The floor of a rotating camera turret, exposed to hose spray. It joins spindle, shell and tilt drive.

Heights are from the spindle's top face, on the pan axis. The spindle has a 30 mm pilot 6 mm high and four M6 threads on a 44 mm circle, at 45 degrees to straight back; cables rise through it. A fixed lip seal for 140 mm lies 2 to 14 mm below, in a foot 184 mm across. The shell is 152 mm outside and stands at +14. Its bore is 145.5 mm at the mouth and 144 mm from +27 to +35; three countersunk M5 holes lie at +22, evenly spaced, one of them straight behind the axis. The tilt drive stands at +34, 27 mm to the left of the axis as seen from behind, with M5 threads 33.4 and 53.4 mm behind it, and 4 mm dowel holes 22.4 and 43.4 mm behind it.

It carries 26 kg and 35 N m of twist. Sixty a year.

Spindle, seal and shell are round and concentric, so I turn the floor from one 6061-T6 bar and polish it.

Sealing sets the shape. A skirt of 140 mm reaches 13 mm down into the lip seal. All screws from below and the spindle's joint lie inside that circle, so none needs a seal of its own. Above, a stepped spigot fills the shell: 145.4 mm at the mouth, then 143.9 mm with an O-ring groove at +30. The shell's screws enter at +22, below the ring, so water in their holes stays outside.

The seal's lip needs a hard surface to run on: bare 6061-T6 has about 95 HB, and grit under the lip would groove it until it leaks. So the skirt's outside is hard anodised, 50 µm thick, then polished to Ra 0.2 to 0.8 µm. Half of the layer grows outward, so I turn the skirt to 139.95 mm, and it is 140 mm across when finished. All else is masked, so threads, dowel holes and spigot keep their size.

The disc reaches from the spindle to the tilt drive, 34 mm. Four M6 screws go down through it, and two countersunk M5 come up into the drive. Two reamed dowel holes fix the drive's position. The flange is 184 mm across, like the foot, and runs 1 mm above it to shed direct spray.

CAD program (build123d, mm):

```python
"""Turret floor. Z counts from the ground: the spindle's top face lies at Z = 564. X points to the tilt drive's side, Y to the rear."""

import math
from build123d import *

FOOT_D = 184
FOOT_TOP = 563
FLOOR_Z = 564
SHELL_Z = 578
FLOOR_TOP = 598
SHELL_BORE = 144
SHELL_SCREW_Z = 8
MOUTH = 1.5
SPINDLE_PCD = 44
PAN_SEAL = (140, 170, 12)  # the skirt's outside is hard anodised 0.05 thick and polished; 140 is its finished size
MODULE = 1.25
WHEEL_TEETH = 60
WORM_D = 17.6
LEAD_ANGLE = math.degrees(math.asin(MODULE / WORM_D))  # 4 degrees: it locks itself
WORM_LEAD = math.pi * MODULE / math.cos(math.radians(LEAD_ANGLE))
WORM_WHEEL_R = WHEEL_TEETH * WORM_LEAD / math.tau
WORM_CENTRES = WORM_WHEEL_R + WORM_D / 2
NEMA17 = dict(side=42.3, long=48, holes=31, pilot=22, shaft=5, out=24, face=75, back=22)
CRADLE_BACK = 10
CRADLE_FEET = (-13, 7)
TILT_DOWELS = (-24, -3)
RING_GROOVE = (3.2, 2.7)
X, Y, Z = Vector(1, 0, 0), Vector(0, 1, 0), Vector(0, 0, 1)
PITCH = {3: 0.5, 4: 0.7, 5: 0.8, 6: 1, 8: 1.25, 10: 1.5, 12: 1.75, 16: 2}  # ISO coarse threads
CLEAR = {3: 3.4, 4: 4.5, 5: 5.5, 6: 6.6, 8: 9, 10: 11, 12: 13}  # ISO 273 clearance holes


def at(point, z=Z, x=None):
    """A place whose own Z looks along z."""
    z = Vector(z)
    return Plane(Vector(point), x_dir=x or (X if abs(z.normalized().X) < 0.5 else Z if abs(z.Z) < 1e-6 else Y), z_dir=z).location


def polar(radius, angle, z=0):
    return Vector(radius * math.cos(math.radians(angle)), radius * math.sin(math.radians(angle)), z)


def ring_of(pcd, count, start=0, z=0):
    return [polar(pcd / 2, start + 360 * k / count, z) for k in range(count)]


def radial(diameter, angles, z):
    return [at(polar(diameter / 2, a, z), polar(1, a), Z) for a in angles]


def round_trip(points):
    return list(zip(points, points[1:] + points[:1]))


def outline(points):
    """A polygon in the open sketch, whichever way round its corners are listed."""
    area = sum(a[0] * b[1] - a[1] * b[0] for a, b in round_trip(points))
    Polygon(*(points if area > 0 else points[::-1]), align=None)


def steps(start, outside, inside=(), edge=0.5):
    """Half section of a turned piece. outside and inside: (diameter, up to z) from start on. Its corners are chamfered by edge."""
    def side(run):
        levels = [start] + [z for _, z in run]
        return [Vector(d / 2, z) for (d, _), low, high in zip(run, levels, levels[1:]) for z in (low, high)]

    corners, points = side(outside) + side(inside or [(0, outside[-1][1])])[::-1], []
    for k, here in enumerate(corners):
        back, on = corners[k - 1] - here, corners[(k + 1) % len(corners)] - here
        if edge and here.X > 0 and on.cross(back).Z > 0 and min(back.length, on.length) > 2.1 * edge:
            points += [here + back.normalized() * edge, here + on.normalized() * edge]
        else:
            points.append(here)
    with BuildSketch(Plane.XZ) as half:
        outline([(p.X, p.Y) for p in points])
    return half.sketch


def groove(root, z, width):
    """A groove for a circlip or an O-ring, from z upward."""
    revolve(steps(z, [(root + 10, z + width)], [(root, z + width)], edge=0), mode=Mode.SUBTRACT)


def drilled(d, depth):
    """A plain hole down from each open location."""
    with Locations((0, 0, 0.6 - depth / 2 - 0.3)):
        Cylinder(d / 2, depth + 0.6, mode=Mode.SUBTRACT)


def ring_groove(bore, z):
    """For a 2 mm O-ring at z that seals in that bore, squeezed by 20%."""
    under, width = RING_GROOVE
    groove(bore - under, z - width / 2, width)


def blind(d, depth):
    """A drilled hole that ends in the drill's point."""
    drilled(d, depth)
    with Locations((0, 0, -depth)):
        Cone(0, d / 2, d / 2 * math.tan(math.radians(31)), align=(Align.CENTER, Align.CENTER, Align.MAX), mode=Mode.SUBTRACT)


def tapped(d, depth, spare=3):
    """A blind tapped hole: the thread, and spare pitches of core hole under it."""
    drilled(d, depth)
    blind(d - PITCH[d], depth + spare * PITCH[d])


def countersunk(d, depth, sunk=0):
    """Clearance hole and seat for an ISO 10642 head, which lies by sunk under the surface."""
    drilled(CLEAR[d], depth)
    with Locations((0, 0, 0.5)):
        Cone(0, 1.12 * d + 0.6 + sunk, 1.12 * d + 0.6 + sunk, align=(Align.CENTER, Align.CENTER, Align.MAX), mode=Mode.SUBTRACT)


def shell_screws(diameter):
    return radial(diameter, (90, 210, 330), SHELL_Z + SHELL_SCREW_Z)


def cradle_feet(z, ys=CRADLE_FEET, way=-1):
    return [at((NEMA17["back"] + CRADLE_BACK / 2, WORM_CENTRES + y, z), Z * way) for y in ys]


spigot = SHELL_BORE + MOUTH - 0.1
with BuildPart() as floor:
    revolve(steps(FOOT_TOP - PAN_SEAL[2], [(PAN_SEAL[0], FLOOR_Z), (FOOT_D, SHELL_Z), (spigot, SHELL_Z + SHELL_SCREW_Z + 3),
                                           (SHELL_BORE - 0.1, FLOOR_TOP)],
                  [(PAN_SEAL[0] - 7, FLOOR_Z), (30, FLOOR_TOP)], edge=1))
    ring_groove(SHELL_BORE, FLOOR_TOP - 4)
    with Locations(*ring_of(SPINDLE_PCD, 4, 45, FLOOR_TOP)):
        drilled(CLEAR[6], FLOOR_TOP - FLOOR_Z)
    with Locations(*cradle_feet(FLOOR_Z)):
        countersunk(5, FLOOR_TOP - FLOOR_Z)
    with Locations(*cradle_feet(FLOOR_TOP, TILT_DOWELS, 1)):
        blind(4, 9)
    with Locations(*shell_screws(spigot)):
        tapped(5, 10)

result = floor.part
```
